Please draw the post that holds up the rear of a quadcopter's soft cover.

Its foot stands on the crown of a lock nut, where 4.4 mm of an M3 x 0.5 bolt sticks up. Its top, 20 mm higher, supports an ear of the cover. A collar under the ear, 2 mm deep with a 5.1 mm bore, slips over the post, and an M3 screw enters the top by 5.5 mm. The collar passes sideways knocks from crashes into the post.

It is put on by hand, with medium threadlocker, and has to come off again when an arm is changed. Every gram counts, and it is in plain view. The cover is lifted often, so the upper thread sees regular use. We need 6,000 a year.

The length of 20 mm and the diameter of 5 mm follow from the ear's height and the collar's bore. What is left to settle is the metal, the threads and the grip.

I turn the post from 6061-T6 aluminium, which is light, takes a colour when anodised and holds an M3 thread well enough for repeated use. A thermoplastic post would bend more under the collar's side loads.

A 2.5 mm hole runs right through, so chips and threadlocker can't be trapped at a blind bottom. Each end is tapped 7.5 mm deep. That gives the 5.5 mm screw 2 mm to spare and the 4.4 mm bolt 3.1 mm, and leaves 5 mm of untapped wall in the middle. The outside is knurled so that fingers can run it on, and 0.2 mm chamfers take the edges off. The 5 mm is measured over the knurl, or the collar's 5.1 mm bore won't slip over it. A rolled knurl of 0.5 mm pitch adds about 0.25 mm, so the blank is turned to 4.75 mm first.

Fingers won't free the post once the threadlocker has set. At about 10 N/mm² over 4.4 mm of M3 it holds some 0.6 N m, while a 50 N pinch on the knurl gives little over 0.1 N m. The post comes off with pliers, over a strip of leather or rubber that spares the colour.

The model, in build123d:

```python
"""Rear standoff, tapped M3 from each end. The knurl outside is not drawn; the diameter is the size over it."""

from build123d import *

M3 = 3
M3_CORE = 2.5
STANDOFF_D = 5
REAR_STANDOFF_L = 20
STANDOFF_THREAD_L = 7.5  # from each end
STANDOFF_CHAMFER = 0.2
UP = (Align.CENTER, Align.CENTER, Align.MIN)

with BuildPart() as post:
    Cylinder(STANDOFF_D / 2, REAR_STANDOFF_L, align=UP)
    chamfer(post.edges().filter_by(GeomType.CIRCLE), STANDOFF_CHAMFER)
    Hole(M3_CORE / 2)
    with Locations((0, 0, 0), (0, 0, REAR_STANDOFF_L - STANDOFF_THREAD_L)):
        Cylinder(M3 / 2, STANDOFF_THREAD_L, align=UP, mode=Mode.SUBTRACT)

result = post.part
```
